This piece holds one blade of a display robot by its root and folds it about a hinge.

Datum: root pivot at blade centre height; x right, y rearward, z up.
- Root, above: servo horn, face at z 21, M2 threads at x ±8. The horn sets the height.
- Root, below: 16 mm friction washer on z -15; 8 mm bearing, 4 long; a 12 mm spring pushes up with 45 N.
- The blade's rear face, y 16, swings 15 degrees each way; stop it at 18.
- Hinge: along y at x 19, z -17, with flanged 3 x 8 x 4 bearings at y 21 to 25 and 80 to 84.
- Fold servo: 22.8 x 12.2, lead attached, ears at y 73.5, output rearward at x 0, z 10.
- A fixed beam crosses at y 42 to 57, up to z 18.2.
- The neighbour's side, x 25.5, must stop the fold at 63 degrees.
- The neighbour's upper stop, x 22.6 at y 75 to 84.5 and from z 21 up, must hold the carrier within a degree of the flat row.
- The root servo's lead and plug pass the front wall; both servos' leads then go down the hinge side at y 73.

Blade: 0.14 kg, centre 80 mm ahead. Two a year.

Everything hangs on two bearings 59 mm apart with a beam in the way, so the shape is a bridge: a front wall, a top plate over the beam, and a servo cage behind.

PA12, powder-printed, makes it in one piece; the bearing seats are reamed.

- The blade's 1.4 N puts 2.4 N on the rear bearing, so 96 N mm at the beam's front edge. The 20 x 4 mm top plate alone (53 mm³) sees 1.8 MPa. Stiffness matters more, so two ribs 2 mm deep run beneath it, 0.8 clear of the beam.
- The lower jaw is 3.5 mm thick. Its bearing seat is 8.02, so the ring floats and the horn alone sets the height. The spring sits in a recess round the bearing.
- Faces under the top plate meet the blade's rear at 18 degrees.
- The servo's pocket is open on the side away from the hinge, so the servo slides in with its lead on.
- A heel at the rear hinge meets the neighbour at 63 degrees.

The model, in CadQuery:

```python
"""Left carrier."""

import math
import cadquery as cq

BLADE_PITCH = 38
HINGE_X, HINGE_Z = BLADE_PITCH / 2, -17  # fold hinge, from a blade's centre line
FOLD_RANGE = 60
ROOT_RANGE = 15
FOLD_STOP, ROOT_STOP = FOLD_RANGE + 3, ROOT_RANGE + 3  # hard stops against overtravel
PILOT = {2.2: 1.7, 2.9: 2.3, 3.5: 2.8}  # for tapping screws in plastic
CLEAR = {2: 2.4, 2.2: 2.5, 2.9: 3.2, 3: 3.4, 3.5: 3.9, 4: 4.5, 5: 5.5}
PIVOT_OD = 8
PIVOT_WIDTH = 4
PIVOT_FLANGE, PIVOT_FLANGE_T, PIVOT_PROUD = 9.5, 0.9, 0.5
NYLON_PRESS, NYLON_SLIDE, LEAD_IN = 0.06, 0.02, 0.3  # reamed seats in nylon: tight, and for a floating ring; chamfer at the mouth of a seat
MICRO = dict(length=22.8, width=12.2, ears=32.3, ear_t=2.5, pitch=27.8, across=0, hole=2.3, up=6.8, down=15.9, axis=6.1, boss=11.6, boss_h=4, spline=4.8, teeth=21, spline_h=3, screw=2)  # the ears are opened out for 2.2 screws
SERVO_PLAY = 0.25  # round a case in its window
ARM_HOLE = 8
HOUSING_REAR = 16
LEAD_Z = -6  # root servo's lead
CARRIER_HALF, CARRIER_REAR = 10, 84
TOP_Z, JAW_Z, JAW_D, JAW_HOLES = (21, 25), (-18.5, -15), 17, (4, 13)
SPRING_D = 12
SPRING_HEIGHT = 2.5
SPRING_Z = JAW_Z[1] - PIVOT_WIDTH - PIVOT_PROUD  # the bearing's inner ring sets the spring's height
STOP_X = 3
STOP_Z = 9
KEEL_Z, LEAD_WAY = 19, 4  # ribs under an outer carrier's top plate, and the gap between them
WALL_Y = (21, 21 + PIVOT_WIDTH)
LUG_Y, LUG_R = (CARRIER_REAR - PIVOT_WIDTH, CARRIER_REAR), 6
TAB_X = 22
TAB_Y = 77
CAGE_FRONT, FOLD_SEAT, CAGE_BOTTOM = 68, 73.5, -13.5
FOLD_MODULE, PINION_TEETH, SECTOR_TEETH = 1.5, 17, 27
FOLD_CENTRES = FOLD_MODULE * (PINION_TEETH + SECTOR_TEETH) / 2
FOLD_ANGLE = math.degrees(math.acos(HINGE_X / FOLD_CENTRES))
FOLD_SERVO_Z = HINGE_Z + FOLD_CENTRES * math.sin(math.radians(FOLD_ANGLE))
BOX_HALF = 12.5
BOX_BOTTOM = -25
HOOK_Y, HOOK_Z, HOOK_WAY, HOOK_WALL, HOOK_SLIT = 73.1, -7, 3.8, 1.2, 1  # the hooks that guide the servo leads round each fold hinge


def plane(axis, level):
    """A workplane across an axis. Its coordinates are (y, z) for X, (x, z) for Y and (x, y) for Z."""
    name, offset = {"X": ("YZ", level), "Y": ("XZ", -level), "Z": ("XY", level)}[axis]
    return cq.Workplane(name).workplane(offset=offset)


def reach(axis, span):
    """The extrusion from one level to another; the XZ plane faces -y."""
    return span[0] - span[1] if axis == "Y" else span[1] - span[0]


def prism(axis, points, span):
    return plane(axis, span[0]).polyline(points).close().extrude(reach(axis, span))


def rods(axis, centres, d, span):
    return plane(axis, span[0]).pushPoints(centres).circle(d / 2).extrude(reach(axis, span))


def block(x, y, z):
    return cq.Workplane("XY", origin=(min(x), min(y), min(z))).box(
        abs(x[1] - x[0]), abs(y[1] - y[0]), abs(z[1] - z[0]), centered=False
    )


def both(half):
    return -half, half


def pair(x, other):
    return [(-x, other), (x, other)]


def symmetric(half):
    """An outline from its +x half."""
    return half + [(-x, v) for x, v in reversed(half) if x]


def polar(radius, angle, centre=(0, 0)):
    return centre[0] + radius * math.cos(math.radians(angle)), centre[1] + radius * math.sin(math.radians(angle))


def case_span(servo, play=SERVO_PLAY):
    """The case's ends along its length, from the output's axis."""
    return servo["axis"] - servo["length"] - play, servo["axis"] + play


def ear_span(servo, play=SERVO_PLAY):
    middle = servo["axis"] - servo["length"] / 2
    return middle - servo["ears"] / 2 - play, middle + servo["ears"] / 2 + play


def ear_holes(servo):
    """(along, across) of each ear hole, from the output's axis."""
    middle = servo["axis"] - servo["length"] / 2
    return [(middle + a, b) for a in both(servo["pitch"] / 2) for b in sorted(set(both(servo["across"] / 2)))]


def lead_in(axis, u, v, face, inward):
    """Chamfers the mouth of a rectangular pocket."""
    width, height = u[1] - u[0], v[1] - v[0]
    return (
        plane(axis, face)
        .center((u[0] + u[1]) / 2, (v[0] + v[1]) / 2)
        .rect(width + 2 * LEAD_IN, height + 2 * LEAD_IN)
        .workplane(offset=reach(axis, (0, inward * LEAD_IN)))
        .rect(width, height)
        .loft()
    )


def seat(axis, centre, d, face, depth):
    """A bore with a lead-in; the sign of the depth is its direction."""
    mouth = plane(axis, face).plane
    cone = cq.Solid.makeCone(
        d / 2 + LEAD_IN, d / 2, LEAD_IN, mouth.toWorldCoords(centre), mouth.zDir * reach(axis, (0, depth))
    )
    return rods(axis, [centre], d, (face, face + depth)).union(cq.Workplane(obj=cone))


def pivot_seat(axis, centre, flange_face, inward):
    """A through seat for a flanged pivot bearing, its flange sunk flush."""
    shoulder = flange_face + inward * PIVOT_FLANGE_T
    return rods(axis, [centre], PIVOT_FLANGE + 0.4, (flange_face, shoulder)).union(
        seat(axis, centre, PIVOT_OD - NYLON_PRESS, shoulder, inward * (PIVOT_WIDTH - PIVOT_FLANGE_T))
    )


def lead_hook(wall, side, z):
    """A hook on an upright wall; the leads go in edgewise by its slit."""
    out = lambda *x: [wall + side * v for v in x]
    return (
        block(out(0, HOOK_WAY + HOOK_WALL), [HOOK_Y + y for y in both(HOOK_WAY / 2 + HOOK_WALL)], z)
        .cut(block(out(0, HOOK_WAY), [HOOK_Y + y for y in both(HOOK_WAY / 2)], z))
        .cut(block(out(0, HOOK_SLIT), (HOOK_Y - HOOK_WAY, HOOK_Y), z))
    )


def clevis(rear):
    """Top plate and lower jaw, between which a blade's root swings. The horn sets its height, and the bearing floats in the jaw."""
    front, way, lean = -4.5, 2.2, math.radians(ROOT_STOP)
    body = (
        prism("Z", symmetric([(7, front), (12, -2.5), (12, 15), (CARRIER_HALF, 18), (CARRIER_HALF, rear)]), TOP_Z)
        .cut(prism("X", [(front, TOP_Z[0] + 1), (front + 2, TOP_Z[0]), (front, TOP_Z[0])], both(12)))  # lead-in for the horn
        .cut(prism("Z", symmetric([(way + 1.5, front), (way, front + 2), (way, 0)]), (TOP_Z[0], TOP_Z[0] + 2)))  # guides the head of the horn's screw
    )
    for side in (-1, 1):
        body = body.union(prism("Z", [(side * x, y) for x, y in ((way, 3.4), (3.4, way), (6, way), (6, 7), (way, 7))], (TOP_Z[0] - 1.4, TOP_Z[0])))  # the horn stops against these
        face = [(side * x, HOUSING_REAR / math.cos(lean) + x * math.tan(lean)) for x in (STOP_X, CARRIER_HALF)]
        body = body.union(prism("Z", face + [(side * CARRIER_HALF, WALL_Y[0]), (side * STOP_X, WALL_Y[0])], (STOP_Z, TOP_Z[0])))  # the housing's rear face stops here
    spring_seat = SPRING_Z + SPRING_HEIGHT
    return (
        body.union(prism("Z", symmetric([(JAW_D / 2, 0), (CARRIER_HALF, WALL_Y[0])]), JAW_Z))
        .union(rods("Z", [(0, 0)], JAW_D, JAW_Z))
        .cut(prism("X", [(-JAW_D / 2, JAW_Z[1] - 0.6), (1 - JAW_D / 2, JAW_Z[1]), (-JAW_D / 2, JAW_Z[1])], both(JAW_D)))  # lead-in for the friction washer
        .cut(seat("Z", (0, 0), SPRING_D + 0.5, JAW_Z[0], spring_seat - JAW_Z[0]))
        .cut(seat("Z", (0, 0), PIVOT_OD + NYLON_SLIDE, spring_seat, JAW_Z[1] - spring_seat))
        .cut(rods("Z", pair(*JAW_HOLES), 2, JAW_Z))
        .cut(rods("Z", pair(ARM_HOLE, 0), CLEAR[2], TOP_Z))
        .cut(rods("Z", [(0, ARM_HOLE)], 1.5, TOP_Z))
        .cut(rods("Z", [(0, 0)], 2 * way, TOP_Z))  # over the horn's screw
    )


def outer_carrier():
    """Drawn with its hinge on the -x side, and mirrored at the end to bring it to +x. It bridges the beam; as drawn here, the servo slides in from +x with its lead."""
    hinge, width = (-HINGE_X, HINGE_Z), (-MICRO["width"] / 2 - SERVO_PLAY, CARRIER_HALF)
    up = lambda span: (FOLD_SERVO_Z + span[0], FOLD_SERVO_Z + span[1])
    keel = [(CAGE_FRONT, KEEL_Z), (CAGE_FRONT, TOP_Z[0]), (WALL_Y[1], TOP_Z[0])]  # two ribs carry the blade's weight over the bridge
    body = (
        clevis(CARRIER_REAR)
        .union(block((-TAB_X, -CARRIER_HALF), (TAB_Y, CARRIER_REAR), TOP_Z))  # stop of the flat row
        .union(block(both(CARRIER_HALF), WALL_Y, (JAW_Z[0], TOP_Z[0])))
        .union(block(both(CARRIER_HALF), (WALL_Y[1], WALL_Y[1] + 2), (TOP_Z[0] - 2, TOP_Z[0])))  # blends the wall into the top plate
        .cut(rods("X", [(WALL_Y[1] + 2, TOP_Z[0] - 2)], 4, both(CARRIER_HALF)))
        .union(prism("X", [(WALL_Y[1], JAW_Z[1]), (29, 2), (31.5, 13), (36.5, 17.2), (41.5, KEEL_Z), *keel], (-CARRIER_HALF, -LEAD_WAY / 2)))
        .union(prism("X", [(WALL_Y[1], KEEL_Z - 2), (WALL_Y[1] + 2, KEEL_Z), *keel], (LEAD_WAY / 2, CARRIER_HALF - 3)))
        .union(prism("Y", [(-CARRIER_HALF, CAGE_BOTTOM), (7, CAGE_BOTTOM), (CARRIER_HALF, CAGE_BOTTOM + 4), (CARRIER_HALF, TOP_Z[0]), (-CARRIER_HALF, TOP_Z[0])], (CAGE_FRONT, CARRIER_REAR)))
    )
    for span, foot in ((WALL_Y, JAW_Z[0]), (LUG_Y, CAGE_BOTTOM)):
        body = body.union(
            prism("Y", [(-CARRIER_HALF, 2), polar(LUG_R, 150, hinge), polar(LUG_R, 290, hinge), (-3, foot), (-3, foot + 2)], span)
        ).union(rods("Y", [hinge], 2 * LUG_R, span))
    side, corner = BOX_HALF - HINGE_X, BOX_BOTTOM - HINGE_Z
    heel = (
        plane("Y", LUG_Y[0])
        .center(*hinge)
        .transformed(rotate=(0, 0, FOLD_STOP))
        .polyline([(1 - LUG_R, -2), (side, corner + 2.5), (side, corner), (-3, corner - 1), (4, -4), (0, 0)])
        .close()
        .extrude(reach("Y", LUG_Y))
    )
    plug_way = (
        plane("Y", WALL_Y[0])
        .center(1.5, LEAD_Z + 2)
        .slot2D(8 + 7, 7, 90)
        .extrude(reach("Y", WALL_Y))
    )
    return (
        body.union(heel)  # stops the fold on the neighbour's side
        .cut(block(width, (CAGE_FRONT, FOLD_SEAT), up(case_span(MICRO))))
        .cut(block(width, (FOLD_SEAT, CARRIER_REAR), up(ear_span(MICRO))))
        .cut(block((6, CARRIER_HALF), (FOLD_SEAT, CARRIER_REAR), (CAGE_BOTTOM, 0)))
        .cut(lead_in("X", (CAGE_FRONT, FOLD_SEAT), up(case_span(MICRO)), CARRIER_HALF, -1))
        .cut(rods("Y", [(0, FOLD_SERVO_Z + a) for a, _ in ear_holes(MICRO)], PILOT[2.2], (CAGE_FRONT, FOLD_SEAT)))
        .cut(pivot_seat("Y", hinge, WALL_Y[0], 1))
        .cut(pivot_seat("Y", hinge, LUG_Y[1], -1))
        .cut(plug_way)  # passes the root servo's plug
        .union(lead_hook(-CARRIER_HALF, -1, (HOOK_Z, 8)))
    )


result = outer_carrier().mirror("YZ")
```
